When a cleaning robot runs hard into something, its front bumper closes on two polyurethane buffers. Each buffer needs a fixed seat on the chassis.

1. The buffer is 25 mm in diameter, with an M6 stud 8 mm long. Its axis points forward, 34.5 mm below a horizontal steel chassis plate.
2. The seat's face must be flush with that plate's front edge.
3. A bumper guide stands 20 mm from the buffer's axis on the outer side. A castor swivels behind, so stay within 10 mm of the plate's front edge.
4. In a corner hit, one buffer may take the drive's full push of 700 N, straight back.
5. The area is wet, and the buffer must be replaceable.

A plain tab welded under the plate puts the seat where it is needed. It is laser cut from S235, tapped M6, welded and powder coated with the chassis.

Thickness comes from the stud and the bending. At 8 mm the tab takes the whole stud, and nothing stands out toward the castor. The corner hit bends it at the weld by 700 × 34.5 = 24 N m. Over a section 36 by 8 mm that gives 63 MPa, well below the steel's 235 MPa.

The 36 mm width backs the whole 25 mm buffer and leaves 2 mm to the guide. The tab ends 14 mm below the axis, so the buffer is supported to its lower edge, and the lower corners are rounded to 8 mm. With no bends and a single hole, the part is quick to cut and simple to hold in the welding jig.

The model, in CadQuery:

```python
"""Stop tab. About the buffer, with y up."""

import cadquery as cq

GROUND = 15  # heights count from a level that lies this much below the floor

CASTER_HEIGHT = 128
NOSE_T = 8
NOSE_Z = GROUND + CASTER_HEIGHT
BUMPER_Z = 108.5

top = NOSE_Z - BUMPER_Z

result = (
    cq.Workplane("XY")
    .polyline([(18, -14), (18, top), (-18, top), (-18, -14)])
    .close()
    .moveTo(0, 0)
    .circle(6 / 2)
    .extrude(NOSE_T)
    .faces("<Y")
    .edges("|Z")
    .fillet(8)
)
```
